- Job: one of a row of loose supports that hold sheet metal while a laser cuts it from above. The beam also cuts into the support, so it is a wearing part.
- Three combs hold it on edge, at its middle and 540 mm to each side. Their slots are 3.64 mm wide and 40 mm deep, with floors 600 mm above the workshop floor.
- It must drop in between the table's rims, 1,280 mm apart. The rims' tops are at 665 mm, and the work must lie clear above them.
- Load: up to 3,000 N on one slat.
- Air and slag must pass freely around it.
- 2,700 a year, plus spares.

This part gets destroyed in use, so it should be as cheap as possible: a flat strip of 4 mm S235, laser-cut and left unpainted. The user can cut more on the same table.

It is 1,255 mm long, which leaves 12.5 mm at each rim, and 92 mm high, so the work lies at 692 mm, 27 mm above the rims. The upper edge has 36 teeth at 35 mm pitch, each 24 mm high with a 3 mm tip. The work touches only the tips, so there is little to weld to, and air and slag pass between them.

Under the teeth 68 mm of solid strip remains. With 3,000 N midway between two combs, the stress is 3,000 x 540 / 4 / 3,083 = 131 MPa, under the 235 MPa yield. Both ends are alike, so it can be turned round when one side is worn.

Its thickness is set by buckling, as so thin a strip gives way sideways before it yields. Held upright at two combs, it bears 16.9 x √(210,000 x 363 x 81,000 x 1,397) / 540² = 5,380 N at mid-height, and some 15% less on the tips: about 4,600 N, over the 3,000 N. In 3 mm sheet it would bear only about 2,000 N.

A 4 mm slat doesn't enter slots of 3.64 mm, so the combs' designer is asked to widen them to 4.6 mm, which leaves the same 0.6 mm of play.

CAD program (build123d, mm):

```python
"""Slat, drawn lying flat: x runs along it from its middle, and y up from its lower edge, which stands 600 above the workshop floor."""

from build123d import *

def row(count, pitch):
    """Evenly spaced places about 0."""
    return [(k - (count - 1) / 2) * pitch for k in range(count)]


SHEET = 4  # 3 mm would buckle sideways between the combs; their slots must be 4.6 wide
SLAT_L = 1260
SLAT_H = 92
TOOTH_PITCH, TOOTH_H, TOOTH_TIP, TOOTH_ROOT = 35, 24, 3, 5

root, half = SLAT_H - TOOTH_H, (TOOTH_PITCH - TOOTH_ROOT) / 2
teeth = [p for x in row(SLAT_L // TOOTH_PITCH, TOOTH_PITCH)[::-1] for p in ((x + half, root), (x + TOOTH_TIP / 2, SLAT_H), (x - TOOTH_TIP / 2, SLAT_H), (x - half, root))]
with BuildPart() as slat:
    with BuildSketch():
        Polygon((teeth[-1][0], 0), (teeth[0][0], 0), *teeth, align=None)
    extrude(amount=SHEET)

result = slat.part
```
